Rotor vibration, from about 330 Hz in a hover to 830 Hz at full thrust, must be kept from the motion sensor on a drone's 1 mm thick flight board, which floats on one of these mounts at each corner. Measured up from the top of a 4 mm post, the board's underside lies at 1.5 mm; its corner has a 3 mm hole, open to the outside through a 2 mm neck. The post has a spigot 3.5 mm across and 0.5 mm high, and a 1.7 mm screw runs through the middle. From above the mount is held either by that screw's 3.2 mm head, seated at 3.2 mm, or by a flat 4.6 mm face at 3.7 mm. Yearly need: 40,000.

This is a spool in soft silicone, pressed in a two-part mould with a pin from each end. It is 4.8 mm across and 4 mm tall, with a 1 mm groove that starts 1.5 mm up and grips the board.

The waist is 3 mm and fills the hole. With its 1.7 mm bore it has walls of only 0.65 mm, so before the screw is in it folds flat to about 1.3 mm and slips through the 2 mm neck.

Both ends have the same cup, 3.5 mm wide and 0.5 mm deep. One takes the post's spigot, the other the screw's head, and the spool cannot be fitted upside down. The cup's floor lies at 3.5 mm and the rim at 4 mm, so the head at 3.2 mm and the flat face at 3.7 mm both squeeze it by 0.3 mm, and all four corners start with the same squeeze.

How well it isolates from 330 Hz up is still to be tested.

The part in CadQuery (millimetres):

```python
"""Damper. Spool that floats a corner of the main board, the same at both ends: the post's spigot lies in one cup, the screw's head in the other."""

import cadquery as cq

POST_TOP = 22
BOARD_Z = 23.5
DAMPER_D, DAMPER_WAIST, DAMPER_BORE, DAMPER_H, DAMPER_CUP = 4.8, 3, 1.7, 4, (3.5, 0.5)

groove = BOARD_Z - POST_TOP
r, waist, bore, cup = DAMPER_D / 2, DAMPER_WAIST / 2, DAMPER_BORE / 2, DAMPER_CUP[0] / 2
lower = [(bore, DAMPER_CUP[1]), (cup - 0.1, DAMPER_CUP[1]), (cup, 0), (r, 0), (r, groove), (waist, groove)]
damper = (
    cq.Workplane("XZ")
    .polyline(lower + [(x, DAMPER_H - z) for x, z in reversed(lower)])
    .close()
    .revolve(360, (0, 0, 0), (0, 1, 0))
    .edges(cq.selectors.RadiusNthSelector(-1))
    .fillet(0.25)
)

result = damper
```
